- Lower half of a clamp that holds a nutrunner by its neck.
- Datum: centre of the robot's tool flange; x forward, z up, y across.
- The neck is 40 mm across, runs along x at z = −106, and is free to grip from x = −9 to 24.
- The upper half ends at z = −105.5 and is 90 mm wide. It has two M6 threads, 13 mm deep, at x = 6, y = ±30.
- A plate passes below with its top at z = −136. It is screwed up against other parts and must not be pushed off them. Its two 11 mm holes, in line with the threads, are the only way in for the key, as the clamp is tightened with the plate in place.
- Load: 355 N sideways from the tool's torque, and its weight of 3.85 kg.
- 600 needed a year; indoors, 0 to 50 °C.

This half has to pull the neck up against the other one, and it must never bottom out before it grips. Its top face stops at z = −106.5, which leaves 1 mm between the halves.

It is a block of 6061-T6, 24 mm long on the neck and 90 mm wide, with a half bore of 20 mm radius. The underside is at z = −135.5, half a millimetre above the plate, so the plate still lies on its own supports. Under the bore 9.5 mm of metal remains.

The screws sit deep. Each 11 mm counterbore goes 21 mm up from below and leaves 8 mm under the head. An M6 × 20 then reaches 11 mm into the upper thread, and the key finds it straight through the plate's holes. At 30 mm from the middle, the counterbores leave about 6 mm to the bore.

Milling suits the number, and the cap is anodised black.

CAD program (CadQuery, mm):

```python
"""Clamp cap."""

import cadquery as cq

CLEAR = {2: 2.4, 2.5: 2.9, 3: 3.4, 4: 4.5, 5: 5.5, 6: 6.6, 8: 9}
SINK = {2: 4.2, 2.5: 5, 3: 5.8, 4: 7.5, 5: 9.5, 6: 11, 8: 14}
BRACKET_HALF, BRACKET_BACK, BRACKET_FRONT = 45, -6, 18
TOOL_DROP, CLAMP_R, CLAMP_GAP, CLAMP_SCREW_Y = 106, 20, 1, 30
CLAMP_X = (BRACKET_BACK + BRACKET_FRONT) / 2
CLAMP_SEAT = -TOOL_DROP - 8.5
SHELF_TOP = -136
CLAMP_BOTTOM = SHELF_TOP + 0.5


def along_x(x):
    return cq.Workplane("YZ", origin=(x, 0, 0))


bore = (
    along_x(BRACKET_BACK)
    .center(0, -TOOL_DROP)
    .circle(CLAMP_R)
    .extrude(BRACKET_FRONT - BRACKET_BACK)
)

cap = (
    along_x(BRACKET_BACK)
    .center(0, CLAMP_BOTTOM)
    .rect(2 * BRACKET_HALF, -TOOL_DROP - CLAMP_GAP / 2 - CLAMP_BOTTOM, centered=(True, False))
    .extrude(BRACKET_FRONT - BRACKET_BACK)
    .cut(bore)
    .faces("<Z")
    .workplane(origin=(CLAMP_X, 0, CLAMP_BOTTOM))
    .pushPoints([(0, side * CLAMP_SCREW_Y) for side in (1, -1)])
    .cboreHole(CLEAR[6], SINK[6], CLAMP_SEAT - CLAMP_BOTTOM)
)

result = cap
```
